Two circuit boards sit in an open-topped box under a tank of peroxide solution. The box needs a lid that keeps drips and mist out and that a fitter can lift off without tools.

- Datum: the middle of the box's underside, in mm.
- The box measures 256 × 130 outside, and its walls end at z = 58.
- Four posts at (±116, ±53) end at z = 61.5, with M4 threads for thumb screws that have an 8 mm collar.
- A foam frame, 266 × 140 outside, 10 wide and 5 thick, sticks to the lid and lies astride the walls. It should be squeezed to about 3.5.
- Sockets and fuse caps stick out of the end walls, up to z = 44.5. They must stay free.
- The lid bears no load but a hand. 100 are needed a year.

Drips must run off outside the box, so the lid is a shallow tray turned upside down. It is laser cut from 1.5 mm aluminium 5052 and folded on four sides. The sheet stays bare, with no coat to chip.

- It rests on the posts at z = 61.5. The walls at 58 then press the 5 mm foam to 3.5 mm, however hard the screws are turned.
- Outside it is 273 × 147 mm. Less the walls and the 2 mm bends, this leaves a flat of 266 × 140 mm, just what the foam needs.
- The rim is 14 mm high and ends at z = 49. It overlaps the box by 9 mm and stays 4.5 mm above the sockets.
- The four holes are 4.5 mm, and the screws' collars cover them.
- The corners stay open by 0.5 mm between the walls, and by 3.5 × 3.5 mm at the bends. They lie outside the foam, so they need no weld.

The part in CadQuery (millimetres):

```python
"""Box lid, drawn upside down: z = 0 is its top face, which lies 63 over the box's underside, and its rim points to +z."""

import cadquery as cq

SHEET = 1.5  # thickness
BEND_R = 2  # inside radius of every brake bend
BOX_W = 256
BOX_L = 130
BOX_POSTS = [(x, y) for x in (-116, 116) for y in (-53, 53)]
BOX_LID_H = 14
BOX_SEAL_W = 10
CLEAR = {3: 3.4, 4: 4.5, 5: 5.5, 6: 6.6}  # clearance holes
LOW = (True, True, False)


def bent(across, along, height):
    """A sheet bent to a U: a floor on z = 0 with a wall folded up at either end of x."""
    inside = (
        cq.Workplane("XY", origin=(0, 0, SHEET))
        .box(across - 2 * SHEET, along, height, centered=LOW)
        .edges("|Y and <Z")
        .fillet(BEND_R)
    )
    return (
        cq.Workplane("XY")
        .box(across, along, height, centered=LOW)
        .edges("|Y and <Z")
        .fillet(BEND_R + SHEET)
        .cut(inside)
    )


def tray(width, length, height):
    """A floor on z = 0 with four walls folded up; beyond the bends the corners close to 0.5."""
    edge = BEND_R + SHEET
    rim = cq.Workplane("XY", origin=(0, 0, edge + SHEET))
    rim_h = height - edge - SHEET
    long_walls = rim.rarray(1, length - SHEET, 1, 2).box(width, SHEET, rim_h, centered=LOW)
    short_walls = rim.rarray(width - SHEET, 1, 2, 1).box(SHEET, length - 2 * (SHEET + 0.5), rim_h, centered=LOW)
    return (
        bent(width, length - 2 * edge, height)
        .union(bent(length, width - 2 * edge, height).rotate((0, 0, 0), (0, 0, 1), 90))
        .union(long_walls)
        .union(short_walls)
    )


holes = cq.Workplane("XY").pushPoints(BOX_POSTS).circle(CLEAR[4] / 2).extrude(2 * SHEET, both=True)

lid = tray(
    BOX_W + BOX_SEAL_W + 2 * (BEND_R + SHEET),
    BOX_L + BOX_SEAL_W + 2 * (BEND_R + SHEET),
    BOX_LID_H,
).cut(holes)

result = lid
```
